Needed: a guide for the plunger that fixes an indexer's angle, 150 a year. Any looseness here shows up as an angle error in the work.

Positions run outward from the spindle's axis, along the plunger:
- Plunger: hardened steel, 24.985 to 24.991 mm, sliding 10 mm. When seated it is fully round from 154 to 197 mm; from there outward a rack for the release shaft is cut into one of the sides that take the side load.
- The notch holds it at about 141 mm; side load there up to 2.8 kN.
- Sideways freedom at the notch: at most 0.015 mm each way.
- Housing: cast iron, bore 30 mm from 150 to 196 mm, then 34 mm. The bush goes in from the outer end.
- A plate turns inside 146 mm.
- A cross bore for the release shaft begins at 203 mm.
- Grease and some oil; slow hand movement.

Hardened steel sliding slowly under side load runs well in phosphor bronze. I turn bore and outside in one chucking, so they share an axis, and hone the bore to 25 mm within 0.003 mm. Play is then 0.006 to 0.018 mm.

Length keeps the plunger from leaning. The bush fills the space from 150 to 200 mm, and about 43 mm of it guides the round of the plunger. At the loosest fit the notch sees 0.009 mm of shift and 0.005 mm of lean, 0.014 mm in all.

A press fit would close the honed bore, so the outside is 29.97 mm and the bush is bonded into its 30 mm seat. A collar, 33 mm across and 4 mm long, meets the step at 196 mm and fixes the depth while the adhesive sets.

The model, in CadQuery:

```python
"""Plunger bush. Bonded in up to its collar, so that the honed bore keeps its size.

z = 0 is its inner end, 150 mm from the spindle's axis; z runs outward.
"""

import cadquery as cq

GLUE_GAP = 0.03
PLUNGER_D = 25
BUSH_D = 30
BUSH_L = 50
BUSH_COLLAR_D = 33
BUSH_COLLAR_T = 4

result = (
    cq.Workplane("XY")
    .circle((BUSH_D - GLUE_GAP) / 2)
    .extrude(BUSH_L - BUSH_COLLAR_T)
    .faces("<Z")
    .edges()
    .chamfer(1)
    .faces(">Z")
    .workplane()
    .circle(BUSH_COLLAR_D / 2)
    .extrude(BUSH_COLLAR_T)
    .faces(">Z")
    .workplane()
    .hole(PLUNGER_D)
)
```
